The filter basket of a pool cleaner is pulled out by hand, sometimes still full of water. It needs a handle that folds away.

- Load: 30 N upward at the middle.
- Basket: 226.7 mm wide and 111 mm deep inside at the pivot, walls 2.5 mm thick. The pivot axis runs across its width, in the middle of its depth, 8 mm below the rim, through a Ø4.4 hole in each end wall.
- Pins: grooved, Ø4 × 12 with a Ø7 head, driven in from outside.
- Folded to either side, the handle lies on rests 2 mm below the pivot axis, in the corners. A lid closes flush with the basket's rim.
- It swings through 180° and must leave the opening free for emptying.
- Wet, chlorinated, handled weekly; 20,000 a year.

The handle has to vanish below the rim, so it is a flat bail only 4 mm thick that follows the basket's inside and lies on the rests to either side.

Lifting bends its long bar: 30 × 225 / 4 = 1,690 N mm. Flat bars are weak across their thickness, but here the pull runs along the bar's 12 mm depth, which gives 4 × 12² / 6 = 96 mm³ and 18 MPa. PP with 30 % glass carries that with room to spare and sags by about 2.5 mm. The side arms only pull, so 7 mm is enough.

At each pivot the arm swells to a hub, 9 mm across and about 9 mm long. Its 3.9 mm hole grips the grooved pin over more than 7 mm, while the basket's 4.4 mm hole lets it turn. The hubs leave about 0.5 mm of play to each wall. It is injection moulded flat, with a small slide for each pin hole. The bail's edges are drawn square and must still get 0.6° of draft to both sides of a parting line at mid-thickness, which takes only 0.02 mm off them; the short pin holes stay straight, for their grip.

CAD program (CadQuery, mm):

```python
"""Basket handle."""

import cadquery as cq

WALL = 2.5
PRESS = 0.1  # a moulded hole is so much smaller than the shank of the grooved pin that it grips
BASKET = (232, 116)
BAIL_BAR = 12

x, y = BASKET[0] / 2 - WALL - 0.8, BASKET[1] / 2 - WALL - 2

bail = (
    cq.Workplane("XY")
    .moveTo(x, 0)
    .lineTo(x, y - 6)
    .tangentArcPoint((-6, 6))
    .lineTo(6 - x, y)
    .tangentArcPoint((-6, -6))
    .lineTo(-x, 0)
    .lineTo(7 - x, 0)
    .lineTo(7 - x, y - BAIL_BAR - 4)
    .tangentArcPoint((4, 4))
    .lineTo(x - 7 - 4, y - BAIL_BAR)
    .tangentArcPoint((4, -4))
    .lineTo(x - 7, 0)
    .close()
    .extrude(2, both=True)
)

# A round boss at the end of each arm, turned about the x axis
boss = (
    cq.Workplane("XY")
    .polyline([
        (x + 0.1, 0), (x + 0.1, 2.5), (x - 0.5, 4.5),
        (x - 8.5, 4.5), (x - 9, 2.5), (x - 9, 0),
    ])
    .close()
    .revolve(360, (0, 0), (1, 0))
)

# One bore through both bosses for the pins
bore = cq.Workplane("YZ").circle((4 - PRESS) / 2).extrude(x + 1, both=True)

result = bail.union(boss).union(boss.mirror("YZ")).cut(bore)
```
